We need the cross wall in front of the rocker pivots of a small transport robot. It joins the frame's floor to its top plate and carries both out sideways to the pivot pins' outer supports.

Measured from the robot's centre on the floor: floor top at z 28, top plate underside at z 138, rear face of the wall at y −216. Two lengthwise walls end on that face at x ±108 to 112, and two ribs start from the front face at x ±56 to 60. Rocker plates swing past with their inner faces at x ±180. Ten leads cross the wall at z 100, between x −37 and +37.

Each outer support, at x ±206, puts about 0.4 kN of vertical load on this wall. Indoor use, 2,000 a year.

The wall works as an upright web, so it is a flat 4 mm S235 plate, laser-cut, 110 mm high to fill the space from floor to top plate. It reaches x ±177, as far out as the rockers allow with 3 mm to spare.

From the support back to the lengthwise wall the lever is 94 mm, so 0.4 kN makes 38 N m. On a section of 4 x 110 mm that is 5 MPa. Strength is no issue, and there is room for a window.

The window is 80 mm wide and 72 high with 10 mm corners, from z 48 to 120. It lies between the ribs, away from the loaded ends, and leaves the outermost lead 3 mm.

The model, in build123d:

```python
"""Bulkhead, drawn lying flat: x is the robot's, y is the height above the ground, and z runs forward from the wall's rear face."""

from functools import cache
from math import radians, sin, tan
from build123d import *

FLOOR_Z, FLOOR_T, PLATE_T, TOP_Z, TOP_T = 25, 3, 4, 144, 6
FLOOR_TOP, TOP_UNDER = FLOOR_Z + FLOOR_T, TOP_Z - TOP_T
INNER_X = 108
ROCKER_X = 180
CUT = Mode.SUBTRACT


def outline(points):
    """A closed polygon; a third number rounds that corner."""
    corners, edges = [], []
    for before, here, after in zip(points[-1:] + points[:-1], points, points[1:] + points[:1]):
        at = Vector(*here[:2])
        if len(here) == 2 or not here[2]:
            corners.append((at,))
            continue
        u, v = (Vector(*before[:2]) - at).normalized(), (Vector(*after[:2]) - at).normalized()
        half, r = radians(u.get_angle(v)) / 2, here[2]
        corners.append((at + u * (r / tan(half)), at + (u + v).normalized() * (r / sin(half) - r), at + v * (r / tan(half))))
    for here, after in zip(corners, corners[1:] + corners[:1]):
        if len(here) == 3:
            edges.append(Edge.make_three_point_arc(*here))
        if (after[0] - here[-1]).length > 1e-6:
            edges.append(Edge.make_line(here[-1], after[0]))
    return Face(Wire(edges))


def box_outline(x0, x1, y0, y1, r=0):
    return outline([(x0, y0, r), (x1, y0, r), (x1, y1, r), (x0, y1, r)])


OUTRIGGER_L = ROCKER_X - INNER_X - PLATE_T - 3


@cache
def make_bulkhead():
    x = INNER_X + PLATE_T + OUTRIGGER_L
    with BuildPart() as part:
        with BuildSketch():
            add(box_outline(-x, x, FLOOR_TOP, TOP_UNDER))
            add(box_outline(-40, 40, 48, 120, 10), mode=CUT)
        extrude(amount=PLATE_T)
    return part.part


result = make_bulkhead()
```
